A racing quadcopter in the 5-inch class needs a propeller that turns anticlockwise seen from above and gives 14 N at 30,000 rpm from a motor with 0.11 N m lasting and 0.19 N m peak torque. It sits on a flat seat 11.6 mm across, round a 5 mm shaft that stands 14.5 mm above the seat, and is clamped by a flanged M5 nut 6.8 mm high. The motor's rim, 27.9 mm across, lies 2.1 mm below the seat, and the nearest neighbouring rotor, of the same size, has its axis 133 mm away. It hits branches and ground often, so it should bend before it breaks; 6,000 a year, plus spares.

Frequent strikes and a twisted shape at this volume point to injection-moulded polycarbonate. The diameter is 129.5 mm, which leaves 3.5 mm to the next disc.

Three blades share the thrust. Their pitch angle falls from 34° at the hub to 13° at the tip, about 3.7 inches of advance a turn over the outer third. The chord is widest, 14.2 mm, at a third of the radius. Thickness, square to the blade, falls from about 2.3 mm where it leaves the hub, and where thrust bends it most, to 1.2 mm at the tip. A blade of constant section would see about 25 MPa from spinning at 30,000 rpm; the taper lowers that.

The section keeps at least about 1 mm so that the long blade fills in the mould, then bevels over 0.8 mm to a 0.3 mm trailing edge. A thinner blade would take less torque. Even an ideal disc of this size needs 292 W for 14 N, or 0.093 N m at 30,000 rpm; a small propeller reaches about 60% of the ideal and so takes about 0.15 N m. That is within the motor's peak but above its lasting torque: 14 N is for bursts, and about 10 N can be held.

The hub is 12.4 mm across and 6.8 mm high, so the nut still has full thread. Its bore is reamed to 5.03 mm so that the propeller runs true. Between the blades the hub widens by 1° toward the seat, for the mould's upper half. Under the blades the lower half has to draw downward, and the same lean would catch it there by up to 0.09 mm. Under each blade the hub's flank therefore leans 1° the other way, down to 11.9 mm across at the seat, which still covers the motor's 11.6 mm. Beside each blade, where the mould's halves shut on each other, the small step between the two flanks leans 4°.

The model, in build123d:

```python
"""Anticlockwise propeller."""

import math
from build123d import *

ON = (Align.CENTER, Align.CENTER, Align.MIN)
SIDES = (1, -1)
DRAFT, SHUT_OFF = 1, 4  # an edge at which the mould's halves shut on each other leans further than a wall
HUB_D, HUB_H, HUB_BORE, BLADES, CAMBER = 12.4, 6.8, 5.03, 3, 0.04
HUB_FOOT_D = 11.9  # at the seat under the blades, where the hub narrows downward
BLADE_WALL, EDGE_BEVEL, TRAILING_EDGE = 1.05, 0.8, 0.3  # the blade keeps polycarbonate's least wall up to a short bevel at its trailing edge
BLADE_ROWS = (
    (4, 7, 34, 2.9, 5.4, 3),
    (9, 9.8, 33, 3.8, 5.6, 2.5),
    (15, 13.2, 29, 4.8, 5.7, 1.9),
    (22, 14.2, 25.5, 5.4, 5.6, 1.5),
    (32, 12.6, 22, 5.4, 5.2, 1.4),
    (43, 10, 19, 4.5, 4.5, 1.3),
    (53, 7.5, 16, 3.1, 3.8, 1.25),
    (60, 5.4, 14, 1.6, 3.2, 1.2),
    (64.7, 3, 13, 0, 2.6, 1.2),
)
BLADE_NOSE = ((0.1, 0.44), (0.4, 0.8), (1, 0.97))  # the way from the leading edge and the height there, both in thicknesses
BLADE_REAR = ((0.25, 1), (0.6, 0.75), (1, 0))  # share of the way from nose to bevel, share of the thickness over the least wall


def camber_line(row, hand, fractions):
    """Points of a blade's mean line; hand is 1 for anticlockwise, and 0 is the leading edge."""
    radius, chord, angle, ahead, up, _ = row
    wide, high = chord * math.cos(math.radians(angle)), chord * math.sin(math.radians(angle))
    return [Vector(radius, hand * (ahead - f * wide), up - f * high + 4 * CAMBER * chord * f * (1 - f)) for f in fractions]


def blade_section(row, hand):
    """An aerofoil with a round nose, and a bevel down to its thin trailing edge."""
    _, chord, angle, _, _, thick = row
    wall = BLADE_WALL / math.cos(math.radians(angle) + 4 * CAMBER)
    stations = [(way * thick, full * thick) for way, full in BLADE_NOSE]
    stations += [(thick + way * (chord - EDGE_BEVEL - thick), wall + full * (thick - wall)) for way, full in BLADE_REAR]
    shares, heights = zip(*((way / chord, height) for way, height in stations))
    nose, *mean, tail = camber_line(row, hand, (0, *shares, 1))
    back, face = ([point + Vector(0, 0, way * height / 2) for point, height in zip(mean, heights)] for way in SIDES)
    steps, land = [math.sqrt(share) for share in shares], Vector(0, 0, TRAILING_EDGE / 2)
    with BuildLine(mode=Mode.PRIVATE) as section:
        add(Edge.make_spline([*back[::-1], nose, *face], parameters=[*(-s for s in steps[::-1]), 0, *steps]))
        Polyline(face[-1], tail - land, tail + land, back[-1])
    return Face(Wire(section.edges()))


def root_room(row, hand):
    """A section of the room under a blade's root, from just beyond both edges of the blade to below the seat."""
    nose, tail = camber_line(row, hand, (-0.03, 1.03))
    slope = math.tan(math.radians(SHUT_OFF))
    feet = [Vector(edge.X, edge.Y + way * hand * (edge.Z + 1) * slope, -1) for edge, way in ((tail, -1), (nose, 1))]
    with BuildLine(mode=Mode.PRIVATE) as section:
        Polyline(nose, tail, *feet, close=True)
    return Face(Wire(section.edges()))


hand = 1

sections = [blade_section(row, hand) for row in BLADE_ROWS]
rooms = [root_room(row, hand) for row in BLADE_ROWS[:2]]  # these two rows span the hub's flank
rise = HUB_H * math.tan(math.radians(DRAFT))
with BuildPart(mode=Mode.PRIVATE) as blade:
    loft(sections)
with BuildPart(mode=Mode.PRIVATE) as room:
    loft(rooms, ruled=True)
with BuildPart() as prop:
    Cone(HUB_D / 2, HUB_D / 2 - rise, HUB_H, align=ON)
    with PolarLocations(0, BLADES):
        add(room.part, mode=Mode.SUBTRACT)
    Cone(HUB_FOOT_D / 2, HUB_FOOT_D / 2 + rise, HUB_H, align=ON)  # the flank under the blades, which the mould's lower half forms
    with PolarLocations(0, BLADES):
        add(blade.part)
    Hole(HUB_BORE / 2)

result = prop.part
```
